Design the drum of a parking brake that holds a tracked vehicle through its gearbox. It sits on the end of a 25 mm shaft that turns at up to 1,200 rpm. Counting outward from the end of a fixed-length sleeve on the shaft, which is the drum's stop, the 25 mm seat is 38 mm long, followed by an M20 thread; an 8 × 7 × 32 mm key lies from 3 to 35 mm. Two shoes close on the drum from outside, with linings 20 mm wide, centred at 14.6 mm and bored to 110 mm. A fixed plate with a 58 mm hole round the shaft ends at 2 mm. The brake must hold about 110 N·m, outdoors and dry; it is not used to slow the vehicle. 200 drums a year.

Grey iron is a good partner for brake linings. A drum this simple needs no pattern: it is turned from continuously cast bar, and its keyway is broached.

The rim is 110 mm in diameter and 24 mm wide, from 3 to 27 mm. It covers the 20 mm linings with 1.6 mm to spare on one side and 2.4 mm on the other, and clears the fixed plate by 1 mm. It is solid, since hollowing it would only add work.

The hub is 44 mm in diameter, so it passes through the plate's hole to the sleeve. It is 40 mm long, 2 mm more than the shaft's seat, so the nut clamps the drum and not the shaft's shoulder.

At 110 N·m the key pushes with 110 / 0.0125 = 8.8 kN on a flank of 3 × 24 mm, or 122 MPa, which grey iron bears in compression.

The part in CadQuery (millimetres):

```python
"""Brake drum. z runs outward along the shaft's axis; the end of the sleeve, the brief's zero, is at z = 168."""

import cadquery as cq

PULLEY_Y = 168
KEY_TOP = 15.8
DRUM_D = 110
DRUM_HUB = (PULLEY_Y, 208)
DRUM_KEY = (32, 8, 7)
HUB_D = 44
BORE_D = 25
DRUM_RIM = (171, 195)

hub_length = DRUM_HUB[1] - DRUM_HUB[0]

rim = (
    cq.Workplane("XY", origin=(0, 0, DRUM_RIM[0]))
    .circle(DRUM_D / 2)
    .extrude(DRUM_RIM[1] - DRUM_RIM[0])
    .edges("%CIRCLE")
    .chamfer(1)
)

keyway = cq.Workplane("XY", origin=(0, 0, DRUM_HUB[0])).box(
    KEY_TOP, DRUM_KEY[1], hub_length, centered=(False, True, False)
)

drum = (
    cq.Workplane("XY", origin=(0, 0, DRUM_HUB[0]))
    .circle(HUB_D / 2)
    .extrude(hub_length)
    .union(rim)
    .faces(">Z")
    .workplane()
    .hole(BORE_D)
    .faces("<Z or >Z")
    .edges()
    .chamfer(0.5)
    .cut(keyway)
)

result = drum
```
